Coal dust and grit must stay out of a plain bush in which a chromed bar of 39.9 mm diameter slides 230 mm, a few times in each mission. The part closes the mouth of the bush's steel sleeve, which is 50 mm across outside and 46 inside; the bush and its resin bed fill the rest and end flush. With the bar drawn right in, a plate stops 5 mm from the mouth, and a weld fillet round the bar takes 3 mm of that. The 14 mm of the bar next to the plate are painted steel instead of chrome, and 9 of them then lie in the bush, which is bored 40 mm. The bar may carry water and traces of oil. Eight are needed a year.

Only 2 mm are free between the mouth and the weld when the bar is in, which rules out a bought lip seal in a housing. A flat ring of 1.5 mm NBR fits and leaves 0.5 mm.

The ring is glued to the end of the sleeve and the bush. Its outside matches the sleeve at 50 mm, so it can be centred by eye. The hole is 39.35 mm, 0.55 less than the bar: the rubber stretches by nearly 0.3 mm all round and scrapes, without adding much drag to the slide. With the bar right in, the ring sits on the painted end. The steel there measures 39.85 mm, so the rubber still grips by 0.25 mm all round, and by more over the paint. That paint must stay under 0.025 mm thick, which is the thickness of the chrome: thicker paint would stand proud of it, carry the bar's load in the bush and be rubbed off.

NBR stands oil and water. The ring is cut by laser from sheet, since eight a year would not pay for a mould. When it wears it is peeled off and replaced. The plate is welded to the bar, so the bar has to be drawn right out of the sleeve before a new ring can go on.

CAD program (build123d, mm):

```python
"""Bar wiper."""

from build123d import *

WIPER_T = 1.5
WIPER_GRIP = 0.25
GUIDE_D = 40
GUIDE_CHROME = 25  # microns; the bar's last 20 mm, 6 of them in the plate, get no chrome and are painted after welding
GUIDE_GROUND = GUIDE_D - 0.1 - 2 * GUIDE_CHROME / 1000
GUIDE_SLEEVE_D = 50


def polygon(corners, radius=0):
    """A face through the corners, which are rounded if a radius is given."""
    face = Face(Wire.make_polygon([Vector(c) for c in corners]))
    return face.fillet_2d(radius, face.vertices()) if radius else face


def turned(outline, mode=Mode.ADD, arc=360):
    """Revolves an outline of (diameter, z) about z."""
    revolve(Plane.XZ * polygon([(d / 2, z) for d, z in outline]), Axis.Z, arc, mode=mode)


bore = GUIDE_GROUND - 2 * WIPER_GRIP
d = GUIDE_SLEEVE_D
height = WIPER_T

with BuildPart() as made:
    turned([(bore, 0), (d, 0), (d, height), (bore, height)])

result = made.part
```
